A rubber track's upper run sags between two wheels 644 apart, and a roller halfway lifts it. We need the post that holds the roller's axle; 120 a year.

Take the top of the hull's lid as zero height. Two M4 threads lie below it, 40 apart along the hull, in the middle of a side wall 8 thick. The post's outer face must be flush with that wall, because the roller's axle starts 1.6 outside it. The axle ends in an M6 thread that faces the post.

Crews set the track's tension here: the axle must clamp at any height from 19.2 to 50.2, which takes out 3 mm of slack. The track presses down with up to 70 N, 44 outboard of the wall's middle. Expect mud and hosing.

The roller hangs off one side, so the post is bent outward by 70 × 44 = 3.1 N m. An 8 mm plate is as thick as the wall under it and stands flush with it.

I laser-cut the profile from 6061, which makes the slot in the same cut. The post is then drilled on edge, tumbled and painted.

The slot is 6.6 wide for an M6 screw, with its end centres at 19.2 and 50.2. The upright is 24 wide, so 17.4 of metal is left beside the slot. Across the plate that gives 3,080 / (17.4 × 8² / 6) = 17 MPa, which is low for 6061.

The foot is 54 long and 9 high. Two 4.5 mm holes run down through it, 40 apart, so the M4 screws pull the post straight onto the lid.

The part in CadQuery (millimetres):

```python
"""Roller post."""

import cadquery as cq

GASKET_T = 0.8
CLEAR = {2: 2.4, 2.5: 2.9, 3: 3.4, 4: 4.5, 5: 5.5, 6: 6.6, 8: 9}
SIDE_T = 8
RIM_Z = 44
LID_T = 2
LID_Z = RIM_Z + GASKET_T  # the lid lies on its gasket
POST_TOP, POST_FOOT, POST_SCREW_SPAN = 108, 9, 40
WHEEL_R = 80
ROLLER = dict(z=WHEEL_R - 14, lift=31)


def make_roller_post():
    """Carries the roller under the track's upper run; raising it in the slot takes out 3 of slack. y runs up from the lid's top, z through the plate's thickness."""
    top, half, foot = POST_TOP - LID_Z - LID_T, 12, POST_SCREW_SPAN / 2 + 7
    base = (
        cq.Workplane("XY")
        .box(2 * foot, POST_FOOT, SIDE_T, centered=(True, False, False))
        .edges("|Z").edges(">Y").fillet(1)
    )
    upright = (
        cq.Workplane("XY")
        .box(2 * half, top, SIDE_T, centered=(True, False, False))
        .edges("|Z").edges(">Y").fillet(8)
    )
    inner_corners = cq.selectors.BoxSelector(
        (-half - 1, POST_FOOT - 1, -1), (half + 1, POST_FOOT + 1, SIDE_T + 1)
    )
    post = base.union(upright).edges("|Z").edges(inner_corners).fillet(3)

    slot = (
        cq.Workplane("XY")
        .center(0, ROLLER["z"] - LID_Z - LID_T + ROLLER["lift"] / 2)
        .slot2D(ROLLER["lift"] + CLEAR[6], CLEAR[6], 90)
        .extrude(SIDE_T)
    )
    screws = (
        cq.Workplane("XZ", origin=(0, POST_FOOT, SIDE_T / 2))
        .rarray(POST_SCREW_SPAN, 1, 2, 1)
        .circle(CLEAR[4] / 2)
        .extrude(POST_FOOT)
    )
    return post.cut(slot).cut(screws)


result = make_roller_post()
```
